Each control surface of an aircraft has a servo that must come out through the skin together with its mount. Take x and y across the mount, z inward, and the origin midway between the servo's two lugs in x, in the plane of its arm and at mid-thickness of the lugs. The lugs are 2 mm thick with holes at x ±22, y −14; the 36 × 34 × 12 mm body lies between y −4 and −38; the arm, 2 mm thick and 24 long, turns about x 8 on one side of the aircraft and x −8 on the other, points outward through the mount and swings 25° each way. The recess in the wing or tail is 62.6 × 58.6 mm, centred at y −17, with its ledge at z −6.4 and screw pilots at x ±27, y 8 and −42; the servo stalls at 2 N m, and 480 mounts are needed a year.

A plate with two raised posts suits printing in nylon powder: it needs no mould, and PA12 holds tapping screws.

The plate is 62 × 58 × 1.8 mm, 0.3 mm clear of the recess all round, with four 2.4 mm holes over the pilots. The posts are 6 mm thick and 5.4 mm high. They carry the lugs so that the servo's body hangs 0.4 mm clear of the plate, and the screws clamp the lugs and nothing else. At stall the two posts, 44 mm apart, see 2/0.044 = 45 N each, one pulling and one pushing. The linkage also loads the arm's end with 2/0.024 = 83 N along x, 14 mm from the line of the lugs, so each post takes 42 N along x and 83 × 14/44 = 26 N along y, together 49 N sideways. Over its height of 5.4 mm that bends a post to about 13 MPa; PA12 breaks at about 48 MPa. Their 1.7 mm pilots are 5.8 mm deep and end blind, so no water enters by them.

The arm passes through a slot of 38 × 5 mm at y 0, centred in the plate's length. At full swing the arm needs about 16 mm to one side of the middle or the other, so the same tray, turned round, serves left and right.

The part in build123d (millimetres):

```python
"""Servo tray."""

from build123d import *

DOWN = (Align.CENTER, Align.CENTER, Align.MAX)
SERVO_LUGS = [(22, -14), (-22, -14)]
TRAY, TRAY_Y, TRAY_SEAT = (62, 58, 1.8), -17, -6.4
TRAY_SCREWS = [(x, TRAY_Y + y) for x in (27, -27) for y in (25, -25)]

with BuildPart() as tray:
    with BuildSketch(Plane.XY.offset(TRAY_SEAT)):
        with Locations((0, TRAY_Y)):
            RectangleRounded(*TRAY[:2], 3.7)
        SlotOverall(38, 5, mode=Mode.SUBTRACT)
        with Locations(*TRAY_SCREWS):
            Circle(1.2, mode=Mode.SUBTRACT)
    extrude(amount=-TRAY[2])
    with Locations(*[(x, y, -1) for x, y in SERVO_LUGS]):
        Cylinder(3, -1 - TRAY_SEAT, align=DOWN)
        Cylinder(0.85, 5.8, align=DOWN, mode=Mode.SUBTRACT)

result = tray.part
```
